- Left side of a cleaning robot's lift-off cover: it lies over a track and rises to the raised roof. Datum: the machine's middle on the glass; x forward, y left.
- Track below: y 278 to 368, top at 189; its ends are rounds of radius 94 about x ±305, height 94.
- Rests on two posts, height 202.5, at x ±276, y 214, under M6 knobs.
- Roof: underside at 251.5, edge at y 127, from x -166 to 212. Beyond that it falls 27 degrees for 88 at the back and 20 degrees for 134 at the front, narrowing to y 104 and 100. Four 4 mm rivets: y 114, x -150, -60, 70, 195.
- Grip: M6 at x ±71, y 230.
- A hatch magnet, 20 mm across, hangs at x -64, y 84. The hatch's strike, 12 mm across and 1.5 thick, comes down to it through the sheet.
- The mirrored right hand must clear a 30 mm aerial at x 5, y -98, and hinge nuts near x -112, y -111.
- Rain, and hands leaning on it. 300 a year.

One blank of 3.04 mm 5052-H32, laser-cut, folded and powder-coated, makes deck, slope and roof joint together. The folds stiffen the sheet, all but the deck's outer edge, which has none and so sets the thickness. In 1.52 mm sheet, even with the inner fold held rigid, 50 N at the middle of that edge would bend it 15 (0.168 x 50 N x 200² / 23,000 N mm), down onto the track. 3.04 mm is eight times as stiff, so that 100 N bends the edge about 4 by the same sum, which leaves 10 of the gap for the give of the fold itself. The part weighs 1.6 kg for it, instead of 0.8.

The undersides stay where thinner sheet would have them, to clear what lies below, so the lap's top is at 253. The designer of the roof and hatch is asked to let both sit 1.5 higher than the brief has them, and to make the hatch's strike 3 thick instead of 1.5. The rivets must grip 4.6 instead of 3.0, and the rear cleats are to be folded 47 degrees instead of 46.

The deck runs to x ±350 and from y 172 to 373, with its underside 14 above the track. Each end droops 42 degrees to follow the wheel. The end flaps are 45 long over the track and cut back to 16 between y 245 and 268.

Inboard, the sheet climbs 47.5 over a run of 45, then turns level into a 22 mm lap under the roof for the rivets. A triangular facet at each end of the slope closes the corner to the falling roof. Holes across these two folds take riveted cleats.

A 28 mm tongue reaches in from the lap to carry the magnet. The notches for the aerial and the hinge are cut here too, so one flat pattern serves both hands.

CAD program (build123d, mm):

```python
"""Cover wing left. Lies over a track and rises to the roof."""

import math
from build123d import *

X, Y, Z = Vector(1, 0, 0), Vector(0, 1, 0), Vector(0, 0, 1)  # travel, across, normal to the glass
BOTH = (1, -1)
SKIN, THIN, WALL, PLATE, HEAVY = 1.52, 1.9, 2.28, 3.04, 6.35
RADIUS = {SKIN: 2, THIN: 2, WALL: 3, PLATE: 4, HEAVY: 10}
CLEAR = {4: 4.5, 5: 5.5, 6: 6.6, 8: 9, 16: 16.4}
RIVET_HOLE = 4.2
TRACK_IN = 278
SIDE_Y = 235
POST_X = 276
POST_Y = 214
WING_Z, WING_X, WING_IN, WING_Y, WING_TIP, WING_DROOP = 205.52, 350, 172, 373, 45, 42
HUMP_BACK, HUMP_FRONT = -235, 300
ROOF_Z, ROOF_Y, ROOF_BACK, ROOF_FRONT, ROOF_LAP = 254.52, 127, -166, 212, 22
BACK_Y = 104
BACK_FALL = 27
BACK_RUN = 88
FRONT_Y = 100
FRONT_FALL = 20
FRONT_RUN = 134
RIVET_X, RIVET_Y = (-150, -60, 70, 195), 114
CLEAT_AT = 24
CLEAT_RIVET = 9
HATCH_Y = 98
HINGE_X = -112
HINGE_BOLTS = (24, 26)
TONGUE_X = -64
TONGUE_W = 28
CATCH_Y = 84
STRIKE = (12, 1.5)
ANTENNA_AT = (5, -98)
ANTENNA_D = 30
ROOF_PLAY = 3  # the aerial's notch has one and a half times this all round, so that the cover lifts off
COVER_GRIP, COVER_GRIP_Y = (142, 55, 18), 230  # bow handles: centres, height, bar


def sin(angle):
    return math.sin(math.radians(angle))


def cos(angle):
    return math.cos(math.radians(angle))


def tan(angle):
    return math.tan(math.radians(angle))


def spot(point, out, across=None):
    """A place at a point, with its z along out and its x along across."""
    return Plane(point, across or (Y if abs(Vector(out).Y) < 0.5 else X), out).location


RIVET_HOLES = [Pos(x, s * RIVET_Y, ROOF_Z) for s in BOTH for x in RIVET_X]


def outline(*corners, chamfers=False):
    """A face through corners (x, y) or (x, y, size); a size rounds that corner, or chamfers it."""
    points, ends = [Vector(*corner[:2]) for corner in corners], []
    for k, (corner, at) in enumerate(zip(corners, points)):
        size = corner[2] if len(corner) > 2 else 0
        back, on = (points[k - 1] - at).normalized(), (points[(k + 1) % len(points)] - at).normalized()
        half = math.acos(max(-1, min(1, back.dot(on)))) / 2
        cut = size if chamfers or not size else size / math.tan(half)
        crown = at + (back + on).normalized() * (size / math.sin(half) - size) if size and not chamfers else None
        ends.append((at + back * cut, crown, at + on * cut))
    edges = []
    for (start, crown, end), following in zip(ends, ends[1:] + ends[:1]):
        if start != end:
            edges.append(Edge.make_three_point_arc(start, crown, end) if crown else Edge.make_line(start, end))
        if end != following[0]:
            edges.append(Edge.make_line(end, following[0]))
    return Face(Wire(edges))


def mirrored(*half):
    """The corners of an outline that is symmetric about x = 0."""
    return [*half, *[(-x, *rest) for x, *rest in half[::-1] if x]]


def panel(plane, t, *corners, mode=Mode.ADD):
    """A flat of sheet that lies on the plane."""
    extrude(plane * outline(*corners), t, dir=plane.z_dir, mode=mode)


def flange(plane, t, start, end, length, corner=5):
    """A square flange behind a bend."""
    panel(plane, t, (start, 0), (end, 0), (end, length, corner), (start, length, corner))


def window(plane, t, x0, x1, y0, y1, corner=5):
    panel(plane, t, (x0, y0, corner), (x1, y0, corner), (x1, y1, corner), (x0, y1, corner), mode=Mode.SUBTRACT)


def setback(t, angle=90):
    """From the corner of two undersides to the start of their bend."""
    return (RADIUS[t] + t * (angle > 0)) * tan(abs(angle) / 2)


def bend(plane, t, start, end, angle=90, radius=None):
    """The axis of a bend on the edge from start to end, with the sheet on its right, and the plane of its flange; a positive angle folds up."""
    a, b, up, radius = plane.from_local_coords(start), plane.from_local_coords(end), plane.z_dir, radius or RADIUS[t]
    along = (b - a).normalized()
    centre, hinge = a + up * (radius + t if angle > 0 else -radius), Axis((0, 0, 0), along)
    origin = centre + (a - centre).rotate(hinge, angle) - along * (a - plane.origin).dot(along)
    return Axis(centre, along * math.copysign(1, angle)), Plane(origin, along, up.rotate(hinge, angle))


def fold(plane, t, start, end, angle=90, radius=None):
    """Adds such a bend, and gives the plane of the flange."""
    a, b, up = plane.from_local_coords(start), plane.from_local_coords(end), plane.z_dir
    axis, beyond = bend(plane, t, start, end, angle, radius)
    add(Solid.revolve(Face(Wire.make_polygon([a, b, b + up * t, a + up * t])), abs(angle), axis))
    return beyond


def pierce(places, d, depth=7):
    """Plain holes that reach depth to each side of the places."""
    with Locations(*places):
        Cylinder(d / 2, 2 * depth, mode=Mode.SUBTRACT)


def nose_corner(start, half, fall, run):
    """Where a corner facet of the hump ends, just outside the roof's nose."""
    return Vector(start + math.copysign(run - 1, start) * cos(fall), half + 2, ROOF_Z - SKIN - PLATE - run * sin(fall))


WING_DECK, WING_RISE, WING_RUN = Plane.XY.offset(WING_Z - PLATE), ROOF_Z - SKIN - WING_Z, WING_IN - ROOF_Y
WING_PITCH = math.degrees(math.atan2(WING_RISE, WING_RUN))
WING_INNER, RAFTER = WING_IN + setback(PLATE, WING_PITCH), math.hypot(WING_RISE, WING_RUN) - setback(PLATE, WING_PITCH) - setback(PLATE, -WING_PITCH)
WING_KNEE = ((HUMP_FRONT - 4, WING_INNER), (HUMP_BACK + 4, WING_INNER), WING_PITCH)
WING_SLOPE = bend(WING_DECK, PLATE, *WING_KNEE)[1]


def hip(start, end, corner):
    """An edge of the wing's slope, the angle at which its facet folds to a corner, and that corner."""
    aim = WING_SLOPE.to_local_coords(corner) - start
    return start, end, round(math.degrees(math.atan2(aim.Z, aim.dot(Z.cross((end - start).normalized()))))), corner


HIPS = {"Rear": hip(Vector(-ROOF_BACK, RAFTER - 3), Vector(-HUMP_BACK, 3), nose_corner(ROOF_BACK, BACK_Y, BACK_FALL, BACK_RUN)),
        "Front": hip(Vector(-HUMP_FRONT, 3), Vector(-ROOF_FRONT, RAFTER - 3), nose_corner(ROOF_FRONT, FRONT_Y, FRONT_FALL, FRONT_RUN))}


def cleat_place(end):
    """Under the left wing's slope, with x along the hip and y toward its facet."""
    a, b, angle, _ = HIPS[end]
    way, (foot, top) = (b - a).normalized(), sorted((a, b), key=lambda point: point.Y)
    return WING_SLOPE.location * spot(foot + (top - foot).normalized() * CLEAT_AT, Z, way) * Pos(0, (SKIN + RADIUS[SKIN] - RADIUS[PLATE]) * tan(angle / 2), -SKIN)


def cleat_holes(end):
    """On the cleat's upper faces."""
    leg = bend(Plane.XY, SKIN, (-1, 0), (1, 0), HIPS[end][2])[1]
    return [Pos(0, -CLEAT_RIVET, SKIN), leg.location * Pos(0, CLEAT_RIVET, SKIN)]


deck, inner, rafter, pitch = WING_DECK, WING_INNER, RAFTER, WING_PITCH
with BuildPart() as wing:
    panel(deck, PLATE, *mirrored((WING_X, inner), (WING_X, WING_Y)))  # in SKIN, a hand on the outer edge would bend it onto the track
    for s in BOTH:
        a, b = (inner, WING_Y)[::-s]
        tip = fold(deck, PLATE, (s * WING_X, a), (s * WING_X, b), -WING_DROOP)
        panel(tip, PLATE, *[(-s * y, *rest) for y, *rest in ((inner, 0), (inner, WING_TIP - 8, 3), (SIDE_Y - 10, WING_TIP - 8, 3), (SIDE_Y + 10, 16, 3),
                                                             (TRACK_IN - 10, 16, 3), (TRACK_IN + 10, WING_TIP, 3), (WING_Y, WING_TIP, 3), (WING_Y, 0))])
    slope = fold(deck, PLATE, *WING_KNEE)
    panel(slope, PLATE, (4 - HUMP_FRONT, 0), *map(tuple, HIPS["Front"][:2]), (4 - ROOF_FRONT, rafter), (-ROOF_BACK - 4, rafter), *map(tuple, HIPS["Rear"][:2]), (-HUMP_BACK - 4, 0))
    lap = fold(slope, PLATE, (4 - ROOF_FRONT, rafter), (-ROOF_BACK - 4, rafter), -pitch)
    flange(lap, PLATE, 4 - ROOF_FRONT, -ROOF_BACK - 4, ROOF_LAP, corner=3)
    flange(lap, PLATE, -TONGUE_X - TONGUE_W / 2, -TONGUE_X + TONGUE_W / 2, ROOF_Y - CATCH_Y + TONGUE_W / 2 - 2)  # the hatch closes on this tongue
    for end, (a, b, angle, corner) in HIPS.items():
        way, facet = (b - a).normalized(), fold(slope, PLATE, a, b, angle)
        apex = facet.to_local_coords(corner)
        panel(facet, PLATE, (a.dot(way), 0), (b.dot(way), 0), (apex.X, apex.Y, 1.5))
        pierce([cleat_place(end) * hole for hole in cleat_holes(end)], RIVET_HOLE, 2 * PLATE)
    pierce([Pos(s * POST_X, POST_Y, WING_Z) for s in BOTH] + [Pos(s * COVER_GRIP[0] / 2, COVER_GRIP_Y, WING_Z) for s in BOTH], CLEAR[6])
    pierce(RIVET_HOLES, RIVET_HOLE)
    pierce([Pos(TONGUE_X, CATCH_Y, ROOF_Z)], STRIKE[0] + 3)
    pierce([Pos(ANTENNA_AT[0], -ANTENNA_AT[1], ROOF_Z)], ANTENNA_D + 3 * ROOF_PLAY)
    window(Plane.XY.offset(ROOF_Z - SKIN - PLATE), PLATE, HINGE_X - 22, HINGE_X + 22, HATCH_Y, HATCH_Y + HINGE_BOLTS[1] / 2 + 7, corner=3)  # clears the hinge's nuts

result = wing.part
```
